The upper half of a coater's console needs a cover that the fitter can slide off rearward while the vacuum chamber stays in place. Quantity: 150 a year.

All in mm; x rearward from the front bezel's back edge, y left from the middle, z up from half height.

- Side rails: a groove each, z 29.5 to 31.4, reaching in to y ±213.5, with a lip over it inward of y ±219. Rail outsides: y ±226.
- Chamber's carrier plate: x 12.5 to 267.5, y 20 to 160, z 81.5 to 87.5. It never moves.
- Deck plate on top of it: underside z 87.5, x 1 to 283, y 13 to 167. It must hide any opening.
- Front bezel: a lip under the front edge, top z 85.8, to x 7.
- Rear panel: outer face x 350, top z 85.8, with a notch 24 wide and an M4 thread at y −135, z 74 for earthing.
- A hand may press anywhere with 30 N; the chamber's weight does not rest here.

Sliding past a fixed carrier plate decides the shape: the top has a slot that is open at the front. It is 142 mm wide and ends at x 269.5, which clears the plate by 1 mm at each side and 2 mm behind. The deck plate overlaps it by 6 mm at the sides, so no gap shows. The 80.5 mm left behind the slot joins the two wings.

The cover is 1.5 mm 5052-H32 sheet, laser-cut, folded and powder-coated. It measures 450 × 350 mm, with sides 58 mm high. Their lower edges turn in by 11 mm and run in the rails' grooves. The 1.9 mm grooves leave 0.4 mm for paint and a slightly bowed fold. The rails' lips keep the cover from lifting, so it needs no screws along its sides.

At the brief's heights there is no room to slide under the deck plate: the cover's top and the plate's underside both lie at z 87.5, and the paint on the rails, under the returns and on the top, about 0.07 mm each, lifts the cover 0.21 mm into the plate. The cover can't be lower, as the bezel's lip and the rear panel end only 0.2 mm under its sheet. So the carrier plate's designer is asked to set that plate 0.5 mm higher, with the deck plate on it, on posts of 159.5 mm instead of 159, which leaves 0.29 mm. The cover's slot passes the plate at that height too.

Paint would insulate it in those grooves. So a 20 mm wide tab, left bare, turns down over the rear panel and takes the M4 earth screw. Reliefs of 1.5 mm free the tab's bend at both sides.

CAD program (OpenSCAD, mm):

```openscad
// Top cover.

$fn = 96;

eps = 0.01;

CLEAR_4 = 4.5;

CASE_W = 450;
CASE_D = 350;
CASE_H = 175;
CASE_X = -117.5;
CASE_Y = -90;
COVER_T = 1.5;
COVER_R = 3.5;
COVER_RETURN = 11;
RAIL_H = 59;
EARTH_STUD = [CASE_D, -135, -25];
COVER_BOND = [CASE_D, EARTH_STUD.y, 74];  // a tab of the top cover is screwed to the bare rear panel
BOND_TAB_W = 20;
BOND_TAB_H = 21;
SUB_PLATE_X = [-105, 150];
SUB_PLATE_W = 140;

under = CASE_H / 2 - COVER_T;
middle = COVER_BOND.y;

// The area within the cover's bends, as (y, z); the radii are those of the upper and lower corners.
module cover_area(upper, lower) {
    y = CASE_W / 2;
    top = CASE_H / 2;
    edge = RAIL_H / 2;
    top_bend = COVER_R + COVER_T;
    return_bend = 2 * COVER_T;
    hull()
        for (side = [-1, 1]) {
            translate([side * (y - top_bend), top - top_bend]) circle(upper);
            translate([side * (y - return_bend), edge + return_bend]) circle(lower);
        }
}

// The folded cover above the rails.
module cover_shell() {
    gap = CASE_W - 2 * COVER_RETURN;
    rotate([90, 0, 90])
        linear_extrude(CASE_D)
            difference() {
                cover_area(COVER_R + COVER_T, 2 * COVER_T);
                cover_area(COVER_R, COVER_T);
                translate([-gap / 2, RAIL_H / 2 - eps])
                    square([gap, COVER_T + 2 * eps]);
            }
}

// The area below and in front of the tab's bend, as (x, z).
module tab_area(radius, over = 0) {
    bend = [CASE_D - COVER_T, under - COVER_T];
    front = CASE_D - 10 - over;
    bottom = CASE_H / 2 - BOND_TAB_H - over;
    hull() {
        translate(bend) circle(radius);
        polygon([[front, bottom], [bend.x + radius, bottom], [front, bend.y + radius]]);
    }
}

module earth_tab() {
    translate([0, middle, 0])
        rotate([90, 0, 0])
            linear_extrude(BOND_TAB_W, center = true)
                difference() {
                    tab_area(2 * COVER_T);
                    tab_area(COVER_T, eps);
                }
}

module sub_plate_slot() {
    length = SUB_PLATE_X[1] + 2 - CASE_X + 10;
    width = SUB_PLATE_W + 2;
    translate([-10, -CASE_Y - width / 2, under - eps])
        linear_extrude(COVER_T + 2 * eps)
            offset(r = 5) offset(delta = -5)
                square([length, width]);
}

module tab_relief() {
    width = BOND_TAB_W + 2 * COVER_T;
    translate([CASE_D - 2 * COVER_T, middle - width / 2, under - eps])
        cube([2 * COVER_T + eps, width, COVER_T + 2 * eps]);
}

difference() {
    union() {
        difference() {
            cover_shell();
            sub_plate_slot();  // passes the sub-plate
            tab_relief();
        }
        earth_tab();  // earth tab, left unpainted
    }
    translate(COVER_BOND - [eps, 0, 0])
        rotate([0, 90, 0])
            cylinder(d = CLEAR_4, h = COVER_T + 2 * eps);
}
```
